Four light sensors steer a small solar tracker. This wall separates the upper pair from the lower, so that a lamp too high or too low shades one of them. Origin: middle of the support's top face, level with the carrier's front; y toward the light; mm.
- Support: a flange 37 wide, flat from y = −4 to −11.5, with screws at y = −7: M3 at x = 0, M2 at x = ±6.25 and ±15.75.
- Sensors: 5.1 across, centred at x = ±5, 6.1 above and 4.1 below the support's face. They look forward from y = 5. Their sensitive tracks reach 1.9 above and below centre.
- Shadow must reach a track before the lamp is 10° off.
- An upright wall, 2 thick, crosses at x = 0. It slides in from the front and passes right through from y = 2.3 forward.
- Weight counts: it hangs far from the tilt axis. Indoors. 1,000 a year.

With a 2 mm sheet lying on the support, both pairs of sensors are 4.1 mm from the nearest wall face, and their tracks begin 2.2 mm away. The wall's front edge is at y = 20, 15 mm ahead of the sensors, so shadow reaches a track at atan(2.2/15), about 8°. Stopping at y = 17 would give over 10° and miss the requirement.

The piece is laser-cut aluminium, 38 mm wide and 45.5 mm long, and weighs about 8 g. An open slot, 2.3 mm wide, runs from the front edge back to y = 2. It lets the upright wall slide in and holds it square with 0.3 mm of play.

The row of screw holes is clear, 3.4 and 2.4 mm, so that the screws draw the sheet on to its support. There are two 9 mm windows at the rear. The front corners are cut back by 3 mm, because they stick out where hands go.

The model, in CadQuery:

```python
"""Flat shade. Origin: in the middle of the sheet's thickness, 1 above the support's top face; y runs to the rear, opposite to the brief's."""

import cadquery as cq

SHEET = 2
M2_LOOSE, M3_LOOSE = 2.4, 3.4  # ISO 273 medium, in the plates
PLAY = 0.3  # in slots and bores of the plates
SCREW_ROW = 7
FLAT_W, FLAT_FRONT, FLAT_REAR, CLIP = 38, 20, 25.5, 3
FLAT_WINDOW, FLAT_WINDOW_Y = (9, 9), 18
LAP_AT = 2
SENSOR_X = 11
SENSOR_HOLES = [(s * 4.75, 0) for s in (-1, 1)]
SENSOR_SCREWS_X = [s * SENSOR_X + x for s in (-1, 1) for x, _ in SENSOR_HOLES]  # tapped in the flange: they hold the upper boards, and their ends are studs for the lower


def deck_holes(sensor_hole):
    """The row of screws through the flat shade and the carrier's flange."""
    return (
        cq.Workplane("XY")
        .pushPoints([(0, SCREW_ROW)])
        .circle(M3_LOOSE / 2)
        .pushPoints([(x, SCREW_ROW) for x in SENSOR_SCREWS_X])
        .circle(sensor_hole / 2)
        .extrude(SHEET, both=True)
    )


outline = (
    cq.Workplane("XY", origin=(0, (FLAT_REAR - FLAT_FRONT) / 2, 0))
    .box(FLAT_W, FLAT_FRONT + FLAT_REAR, SHEET)
    .edges("|Z").edges("<Y").chamfer(CLIP)
    .edges("|Z").edges(">Y").fillet(1.5)
)
slot = cq.Workplane("XY", origin=(0, -LAP_AT - FLAT_FRONT / 2, 0)).box(SHEET + PLAY, FLAT_FRONT, 2 * SHEET)
windows = (
    cq.Workplane("XY")
    .pushPoints([(-SENSOR_X, FLAT_WINDOW_Y), (SENSOR_X, FLAT_WINDOW_Y)])
    .box(*FLAT_WINDOW, 2 * SHEET)
    .edges("|Z").fillet(1.5)
)
shade = outline.cut(slot).cut(windows).cut(deck_holes(M2_LOOSE))

result = shade
```
